A hard handle is wanted for the thumb side of office scissors, 500,000 a year. Measured from the pivot, with x toward the tips, it must hold a hardened steel blade that occupies z = 0 to 1.8. The blade's tail ends at x = -57.7 and has 3 mm holes at (-37, -11) and (-44.5, -13).

The thumb presses at (-72, -11) with up to 100 N toward +y. A soft cover is added round the loop afterwards, bringing it to 12 mm thick with an opening of 30 x 24 mm, and its mould needs something hard to hold. When the scissors close, a 4.4 mm thick lug on the other handle, with its face from (-43.7, -2.6) to (-35, -2.3), must land on this part and stop it half a degree past the drawn position.

The thumb presses only about 14 mm beyond the end of the steel, so the loop can be plastic alone. Polypropylene is cheap and bonds to soft elastomers. It is injection moulded round the blade's tail and fills the two holes, which keeps the handle from pulling off.

The side toward the other handle is cut to one straight flat, from (-30.2, -2.6) toward (-120, -4.9). The lug lands on it beside the steel, where the shank is stiff. The shank is solid and thickens toward the loop.

The ring under the cover is about 10 mm high in its arms and thinner at the far end. On the side away from the other handle it comes to the surface as one band, which the second mould holds. I estimate 28 MPa in the ring at full squeeze, against a yield of about 33. That is still to be tested, and a thumb pressing behind its pad would use up the margin.

CAD program (CadQuery, mm):

```python
"""Thumb handle, drawn from the pivot and then moved: the origin of the result is the blade's hole at (-37, -11)."""

import math
import cadquery as cq

BLADE_T = 1.8
TIP_X = 92
KEY_D = 3  # holes in the tangs, which the plastic fills
UPPER_TANG = [(-32, -5.5, 10), (-45, -5.6, 5), (-52, -8.3, 10), (-59.5, -10.5, 2), (-54, -16, 10), (-52.5, -23.7, 2),
              (-36, -15.2, 20), (-24, -9.7, 5)]
UPPER = dict(
    outline=[(5.5, -6.6, 0), (TIP_X, 1.8, 0.5), (91, 3.8, 1.8), (50, 6.9, 1500), (-9, 9, 2), (-16, 2, 25), (-24, -2.8, 25),
             *UPPER_TANG, (3.5, -7.9, 1)],
    keys=[(-37, -11), (-44.5, -13)])
LOOP_T, LOOP_X, NOSE_T, NOSE_X = 12, -51, 7.5, -15  # two thicknesses, and where they hold
KNEE = 0.2  # the share of the shank's slope that is rounded off
DRAFT = 3
LEAN = math.tan(math.radians(DRAFT))
EDGE_ROLL = 3  # width of the rounded outer edge
SKIN, CROWN, PAD = 0.8, 1, 2.3  # rubber on the hard ring's walls, on its faces, and where the hand presses
RING_END_T, RING_END = 4.5, (-3, 14)  # the ring thins between these distances from the opening's end
STOP_PAD = [(-30.2, -2.6, 1), (-120, -4.9, 0)]  # the line of the flat on the thumb shank, which the lug meets
THUMB = dict(
    outline=[(-63, -37.5), (-55, -31), (-49, -25.2), (-37, -18.2), (-23, -12), (-15, -7), (-16, -2), (-23, -1.8), (-31, -2),
             (-39, -2.2), (-46, -3), (-51, -5.4), (-56, -6.2), (-64, -5.3), (-74, -4.6), (-86, -7), (-96, -14),
             (-102.4, -24.5), (-97, -31.7), (-86, -38.2), (-74, -41.2)],
    opening=[(-70, -11), (-81, -13.5), (-87.5, -23), (-83, -31.7), (-75, -35.5), (-63, -31), (-57.5, -21.5), (-61, -14)],
    flare=8,
    trim=[(-20.7, -10.8, 1.2), *STOP_PAD, (-120, -45, 0), (-55, -45, 0)],
    shank=[[(-60, -3), (-58.7, -6.3), (-56.5, -8.2), (-50.5, -12), (-48.2, -17), (-49.2, -25), (-50, -29)], [(0, -30), (0, 5)]],
    patches=[[[(-72.2, -31), (-78.3, -43)], [(-71, -43), (-68.2, -31)]]],
    pads=[((-72, -11), 11)], root=(-37, -11))
UP = cq.Vector(0, 0, 1)


def rounded(corners):
    """A flat outline through corners (x, y, radius)."""
    flat = cq.Workplane("XY")
    for k, (x, y, radius) in enumerate(corners):
        corner = cq.Vector(x, y)
        back = (cq.Vector(*corners[k - 1][:2]) - corner).normalized()
        ahead = (cq.Vector(*corners[(k + 1) % len(corners)][:2]) - corner).normalized()
        half = back.getAngle(ahead) / 2
        start = corner + back * (radius / math.tan(half))
        flat = flat.lineTo(start.x, start.y) if k else flat.moveTo(start.x, start.y)
        if radius:
            middle = corner + (back + ahead).normalized() * (radius / math.sin(half) - radius)
            end = corner + ahead * (radius / math.tan(half))
            flat = flat.threePointArc((middle.x, middle.y), (end.x, end.y))
    return flat.close()


def drafted(corners, thick=2 * LOOP_T):
    """A plate through corners, drafted both ways from the parting."""
    return rounded(corners).extrude(thick / 2, taper=DRAFT).mirror("XY", union=True)


def zone(borders):
    """What lies left of the borders, right through a handle; its walls are drafted from the parting."""
    def level(z):
        lines = []
        for border in borders:
            points = [cq.Vector(*p) for p in border]
            line = cq.Edge.makeSpline(points)
            # the spline's parameter at each point is the length of the chords up to it
            chords = [sum((b - a).Length for a, b in zip(points[:k], points[1:k + 1])) for k in range(len(points))]
            left = [UP.cross(line.tangentAt(t, mode="parameter")) for t in chords]
            lines.append(cq.Edge.makeSpline([p + UP * z + way * (LEAN * abs(z)) for p, way in zip(points, left)]))
        links = [cq.Edge.makeLine(a.endPoint(), b.startPoint()) for a, b in zip(lines, lines[1:] + lines[:1])]
        return cq.Wire.assembleEdges([edge for pair in zip(lines, links) for edge in pair])
    return cq.Solid.makeLoft([level(z) for z in (-LOOP_T, 0, LOOP_T)], True)


def closed(points):
    """A smooth closed curve through points."""
    way = (cq.Vector(*points[1]) - cq.Vector(*points[-1])).normalized()
    return cq.Edge.makeSpline([cq.Vector(*p) for p in points + points[:1]], tangents=[way, way], scale=False)


def nearest(curve, point, count=200):
    """The point of a closed curve that is nearest to point."""
    end = curve.paramAt(1.0)

    def spot(t):
        return curve.positionAt(t % end, mode="parameter")

    def distance(t):
        return (spot(t) - point).Length

    step = end / count
    t = min((k * step for k in range(count)), key=distance)
    while step > 1e-7:
        step /= 2
        t = min((t - step, t, t + step), key=distance)
    return spot(t)


def blend(x, start, end):
    """Rises smoothly from 0 at start to 1 at end."""
    return math.sin(math.pi / 2 * min(max((x - start) / (end - start), 0), 1)) ** 2


def thickness(x):
    """The shanks swell evenly from their noses, and round off into the loops."""
    share = min((x - NOSE_X) / (LOOP_X - NOSE_X), 1 + KNEE)
    return NOSE_T + (LOOP_T - NOSE_T) * (share - max(share - 1 + KNEE, 0) ** 2 / (4 * KNEE))


def ring_thickness(handle, x):
    """The hard ring is high in the arms, which carry the squeeze, and thin at the loop's wide end."""
    return RING_END_T + (thickness(x) - 2 * CROWN - RING_END_T) * blend(x - min(handle["opening"])[0], *RING_END)


def bspline(poles):
    """The uniform cubic B-spline on eight poles, drawn through its knots."""
    p0, p1, p2, p3, p4, p5, p6, p7 = poles
    knots = [p0, (p1 * 3 + p2 * 7 + p3 * 2) * (1 / 12), (p2 + p3 * 4 + p4) * (1 / 6),
             (p3 + p4 * 4 + p5) * (1 / 6), (p4 * 2 + p5 * 7 + p6 * 3) * (1 / 12), p7]
    return cq.Edge.makeSpline(knots, tangents=[(p1 - p0) * 3, (p7 - p6) * 3], parameters=[0, 1, 2, 3, 4, 5], scale=False)


def arch(handle, outer, inward, inner, ring):
    """Half a handle's section: a lead-in below the parting, the rounded outer edge, the crown, and the flare down to the opening."""
    outward, width = (outer - inner).normalized(), (outer - inner).Length
    roll = EDGE_ROLL * math.tanh(0.45 * width / EDGE_ROLL)  # both are less where the loop is narrow
    flare = handle["flare"] * math.tanh(0.55 * width / handle["flare"])
    if ring:
        pad = PAD - (PAD - SKIN) * min(blend((inner - cq.Vector(*at)).Length, reach / 3, reach) for at, reach in handle["pads"])
        outer, inner, roll, flare = outer + inward * SKIN, inner + outward * pad, roll - SKIN, flare - pad
    poles = []
    for p, rise in [(outer, 0), (outer + inward * (LEAN * 2), 0.5), (outer + inward * (roll / 3), 0.9), (outer + inward * roll, 1),
                    (inner + outward * flare, 1), (inner + outward * (flare / 3), 0.8), (inner + outward * (LEAN * 2), 0.45),
                    (inner, 0)]:
        poles.append(p + UP * (rise * (ring_thickness(handle, p.x) if ring else thickness(p.x)) / 2))
    return cq.Wire.assembleEdges([cq.Edge.makeLine(outer - UP, outer), bspline(poles)])


def loop(handle, ring=False, count=100):
    """A handle's crowned body, lofted round its opening; with ring, the hard ring that lies under the rubber."""
    rim, opening, arches = closed(handle["outline"]), closed(handle["opening"]), []
    for k in range(count):
        before, spot, after = (rim.positionAt((k + step) / count % 1) for step in (-2, 0, 2))
        inner = nearest(opening, (before + spot + after) * (1 / 3))
        arches.append(arch(handle, spot, UP.cross((after - before).normalized()), inner, ring))
    top = max(cq.Solid.makeLoft(arches + arches[:1]).Faces(), key=lambda face: face.Area())
    return cq.Workplane(obj=cq.Solid.makeSolid(cq.Shell.makeShell([top, top.mirror("XY")])))


def steel(blade):
    """The flat of a blade with its key holes."""
    return rounded(blade["outline"]).pushPoints(blade["keys"]).circle(KEY_D / 2).extrude(BLADE_T)


def core(handle):
    """The hard plastic: the full body at the shank and the patches, and the ring that joins them."""
    zones = cq.Workplane("XY").newObject([zone(borders) for borders in (handle["shank"], *handle["patches"])])
    return loop(handle).intersect(zones).union(loop(handle, ring=True)).intersect(drafted(handle["trim"]))


result = core(THUMB).cut(steel(UPPER)).translate((-THUMB["root"][0], -THUMB["root"][1], 0))
```
